- Holds a pump motor upright above a chiller's tank and lines its shaft up with the pump's.
- Datum: the pump's axis and the top of the 3 mm plate that it stands on.
- Plate: a 36 mm hole on the axis and four 3.4 mm holes, 23 mm from it at right angles.
- The pump's shaft ends 15 mm up. The motor's shaft is 15 mm long and must butt against it. A coupling, 16 mm across, joins them from 1 to 25 mm up; it is tightened before the bracket goes over it from below.
- Motor: 42 mm across, 0.4 kg, with a 17 mm pilot 2 mm high and two M3 threads 25 mm apart.
- Torque: 30 W at 3,200 rpm, 30 / 335 = 0.09 N·m.
- Insulated pipes leave 56 mm between them.
- Damp and cold, down to -10 °C; 2,000 a year.

Alignment matters more than strength at 0.09 N·m, so I turn the bracket from 6061-T6. Spigot, bore and pilot hole can all be cut from the lower end in one chucking, which keeps them on one axis. It is anodised against the damp.

The height is set by the shafts: 15 + 15 = 30 mm from plate to motor. The outside is 55 mm, just inside the 56 mm between the pipes.

The spigot is 35.8 mm across and 2.5 mm long. It centres in the plate's hole and ends short of the plate's lower face. The 32 mm bore leaves 8 mm all round the coupling. It stops 4 mm below the top, 1 mm above the coupling.

That 4 mm wall has the 17 mm pilot hole and two 3.4 mm screw holes. The pilot hole passes over the 16 mm coupling with only 0.5 mm all round, (17 - 16) / 2. So the coupling can be tightened first, its screws sunk below its surface, and no side window is needed for them. Four M3 threads, 7 mm deep, enter from below and hold the bracket to the plate.

The part in FreeCAD (millimetres):

```python
"""Motor bracket."""

import math
import FreeCAD as App
import Part
from FreeCAD import Vector

CLEAR = {3: 3.4, 4: 4.5, 5: 5.5, 6: 6.6}
BRACKET_D, BRACKET_H, BRACKET_BORE, BRACKET_TOP, BRACKET_SPIGOT, BRACKET_TAP = 55, 30, 32, 4, (35.8, 2.5), 7
BRACKET_SCREWS = [(23 * i, 23 * j) for i, j in ((1, 0), (0, 1), (-1, 0), (0, -1))]
MOTOR_PILOT = 17
MOTOR_HOLES = [(-12.5, 0), (12.5, 0)]
DOWN = Vector(0, 0, -1)


def to_floor(x, y, z):
    return App.Placement(Vector(x, y, z), App.Rotation(Vector(1, 0, 0), 180))


def turned(*profile):
    """A round body from its outline of (radius, z), end to end."""
    outline = [(0, profile[0][1]), *profile, (0, profile[-1][1]), (0, profile[0][1])]
    wire = Part.makePolygon([Vector(r, 0, z) for r, z in outline])
    return Part.Face(wire).revolve(Vector(0, 0, 0), Vector(0, 0, 1), 360)


def drilled(d, depth):
    """The room that a twist drill leaves, down from z = 0."""
    hole = Part.makeCylinder(d / 2, depth, Vector(0, 0, 0), DOWN)
    tip = Part.makeCone(d / 2, 0, d / 2 / math.tan(math.radians(59)), Vector(0, 0, -depth), DOWN)
    return hole.fuse(tip)


BRACKET_PROFILE = [(BRACKET_SPIGOT[0] / 2, -BRACKET_SPIGOT[1]), (BRACKET_SPIGOT[0] / 2, 0), (BRACKET_D / 2, 0)]
BRACKET_DRILL = (2.5, BRACKET_TAP + 2)

bracket = turned(*BRACKET_PROFILE, (BRACKET_D / 2, BRACKET_H))
bracket = bracket.cut(Part.makeCylinder(
    BRACKET_BORE / 2, BRACKET_SPIGOT[1] + BRACKET_H - BRACKET_TOP, Vector(0, 0, -BRACKET_SPIGOT[1])))
bracket = bracket.cut(Part.makeCylinder(MOTOR_PILOT / 2, BRACKET_H + 1))
for x, y in MOTOR_HOLES:
    bracket = bracket.cut(Part.makeCylinder(CLEAR[3] / 2, BRACKET_H + 1, Vector(x, y, 0)))
for x, y in BRACKET_SCREWS:
    floor = to_floor(x, y, 0).toMatrix()
    bracket = bracket.cut(drilled(*BRACKET_DRILL).transformed(floor))
    bracket = bracket.cut(Part.makeCylinder(1.5, BRACKET_TAP, Vector(0, 0, 0), DOWN).transformed(floor))  # M3

result = bracket.removeSplitter()
Part.show(result)
```
